- Carries a door opening through the insulation between an oven's hot front wall and its cool outer casing.
- Datum: centre of the opening, on the front face of the hot wall.
- Hot wall: opening 770 mm wide, 325 mm high; the part is fixed to it for good.
- Casing: opening of the same size, its inner face 40 mm in front. It must not receive heat through metal.
- Two identical pieces surround the opening and meet at its mid-height.
- The door's inner box, 760 x 315 mm, enters the opening.
- A 10 mm square glass braid lies round the outside, next to the casing.
- 300 °C at the hot wall, which grows and shrinks at every use; crumbs and grease.
- Two an oven: 600 a year.

Metal that touched both walls would carry heat to the casing and push on it as the oven warms. The collar is therefore 36 mm long and ends 4 mm short of the casing; the braid closes that gap and lets the collar slide.

Each piece is a U of 1.5 mm stainless 304, cut by laser and given two bends. A closed frame would fold up round the brake's upper tool; a half stays open, and one program makes both.

Inside, the U is 770 mm wide and 162.5 mm deep, flush with the edges of the opening, so the door's inner box keeps its 5 mm of play all round. The bends have a 1.5 mm inside radius, which stays clear of that box's corners.

CAD program (OpenSCAD, mm):

```openscad
// Mouth collar.

$fn = 96;

WALL = 1.5;
WOOL = 40;
MOUTH_X = 385;
MOUTH_Z = [95, 420];
SLIP = 4;

MOUTH = [2 * MOUTH_X, MOUTH_Z[1] - MOUTH_Z[0]];
opening = MOUTH;

y = opening[0] / 2 + WALL;
z = -opening[1] / 2 - WALL;

eps = 0.01;

// Upright section with square top corners and bottom corners of radius r
module section(half_width, bottom, r, top = 0) {
    hull() {
        for (side = [-1, 1])
            translate([side * (half_width - r), bottom + r])
                circle(r = r);
        translate([-half_width, -1])
            square([2 * half_width, 1 + top]);
    }
}

rotate([90, 0, 90])
    linear_extrude(height = WOOL - SLIP)
        difference() {
            section(y, z, 2 * WALL);
            section(y - WALL, z + WALL, WALL, top = eps);
        }
```
